A drone's landing leg is raised by a servo through a crank and a link. Design the crank. When the leg is down, the crank rests on a stop, and landing loads must not reach the servo's gears.

Datum: the crank's axis, z = 0 at the face toward the link, servo on the minus side.

- Servo shaft: 25-tooth spline, 5.9 mm across, from z -21.7 to -17.9, with an M3 thread in its end. Working torque 0.7 N m, 2 N m at stall.
- Bronze bush: 12 mm bore, from z -20.5 to -8.5.
- Link: turns on an 8 mm shoulder screw with M6 thread, 29.5 mm from the axis; it lies between z 0.2 and 5.8.
- Stop: 6 mm round pin beside the crank, 25 mm out, its centre 9 mm off the crank's centre line.
- Hard landing: the link pushes with 1.1 kN, almost through the axis.
- The crank turns 243 degrees. 4,000 a year.

The landing push acts beside the bush, so it bends the crank's journal. From the middle of the link to the bush's edge is 11.5 mm, which makes 12.7 N m. The journal, 11.99 mm outside and 7.5 inside, has 143 mm³, so it sees about 90 MPa. That suits 7075-T6, milled in one piece with the arm.

The arm is 8 mm thick and 12 wide, and its straight flank meets the stop. The link's screw has its shoulder sunk 2 mm into the arm, so the shoulder takes the side load and the M6 thread, 6 mm long, only holds.

The 7.5 mm bore runs from the front down to the spline. Through it a short M3 screw and a washer reach the servo's shaft. The bore ends 0.1 mm below the shaft's end, so the washer seats on the shaft and doesn't clamp the crank. The last 3.7 mm are broached to the 25 teeth. They should carry only the servo's torque, so the journal must fit closer than they do. With 0.04 mm of play all round in the bush and only 0.015 in the spline, a hard landing tips the journal over the bush's front edge and onto the servo's shaft, 11.3 mm behind it, with up to 12.7 N m / 11.3 mm = 1.1 kN. So the journal is turned to 12 g6, and the spline has 0.1 mm of play across. In an H7 bush the journal then moves 0.02 mm at most at the spline, which has 0.05 all round, and the bush takes the link's force, provided that the servo is in line with it. The servo's M3 screws stand in 3.4 mm holes, which let its shaft sit 0.2 mm off the bush's axis. So they must be tightened last, with the crank on the shaft and against its stop, and its arm pressed the way the link pushes in a landing. The spline's play lets the crank rock just over a degree either way on the shaft, but with the leg down the stop sets its angle.

CAD program (FreeCAD, mm):

```python
"""Leg crank."""

from math import cos, radians, sin
import FreeCAD as App
import Part
from FreeCAD import Vector

CRANK, CRANK_T, LINK_W, LINK_PIN, LINK_THREAD, LINK_SEAT = 29.5, 8, 12, 8, 6, 2  # the pivots' shoulders are sunk by LINK_SEAT
BUSH = (12, 16, 12)
BLOCK_T = 9.5
SERVO_SPACER = 10
SPLINE_D, SPLINE_ROOT, SPLINE_Z, SPLINE_L, HORN_BORE = 5.9, 5.4, 9.3, 3.8, 7.5  # 25T servo spline
SOCKET_D = 30
FRAME_REAR = -29.5
FRAME_T = 3
LINK_ROOM = 6


def polar(start, length, angle):
    return start[0] + length * cos(radians(angle)), start[1] + length * sin(radians(angle))


CRANK_Y, SERVO_Y = -SOCKET_D / 2 - LINK_ROOM, FRAME_REAR - FRAME_T - BLOCK_T - SERVO_SPACER


def rod(d, z0, z1, x=0):
    """Round boss along z, d across, from z0 to z1."""
    return Part.makeCylinder(d / 2, abs(z1 - z0), Vector(x, 0, min(z0, z1)))


def spline_section(play=0):
    return [polar((0, 0), ((SPLINE_ROOT if k % 2 else SPLINE_D) + play) / 2, k * 360 / 50) for k in range(50)]


def crank_blank():
    end = SERVO_Y + SPLINE_Z - CRANK_Y
    r = LINK_W / 2
    slot = Part.Wire([
        Part.LineSegment(Vector(0, -r, 0), Vector(CRANK, -r, 0)).toShape(),
        Part.Arc(Vector(CRANK, -r, 0), Vector(CRANK + r, 0, 0), Vector(CRANK, r, 0)).toShape(),
        Part.LineSegment(Vector(CRANK, r, 0), Vector(0, r, 0)).toShape(),
        Part.Arc(Vector(0, r, 0), Vector(-r, 0, 0), Vector(0, -r, 0)).toShape(),
    ])
    blank = Part.Face(slot).extrude(Vector(0, 0, -CRANK_T))
    blank = blank.fuse(rod(BUSH[0] - 0.012, -CRANK_T, end)).removeSplitter()  # journal, 12 g6
    blank = blank.cut(rod(HORN_BORE, 0, end + SPLINE_L - 0.1))  # the washer seats on the shaft's end, not on the crank
    blank = blank.cut(rod(LINK_THREAD, 0, -CRANK_T, CRANK))
    return blank.cut(rod(LINK_PIN + 0.05, 0, -LINK_SEAT, CRANK))


points = [Vector(x, y, 0) for x, y in spline_section(0.1)]  # looser than the journal, so that it carries only torque
spline = Part.Face(Part.makePolygon(points + points[:1])).extrude(Vector(0, 0, SERVO_Y - CRANK_Y))

result = crank_blank().cut(spline).removeSplitter()
Part.show(result)
```
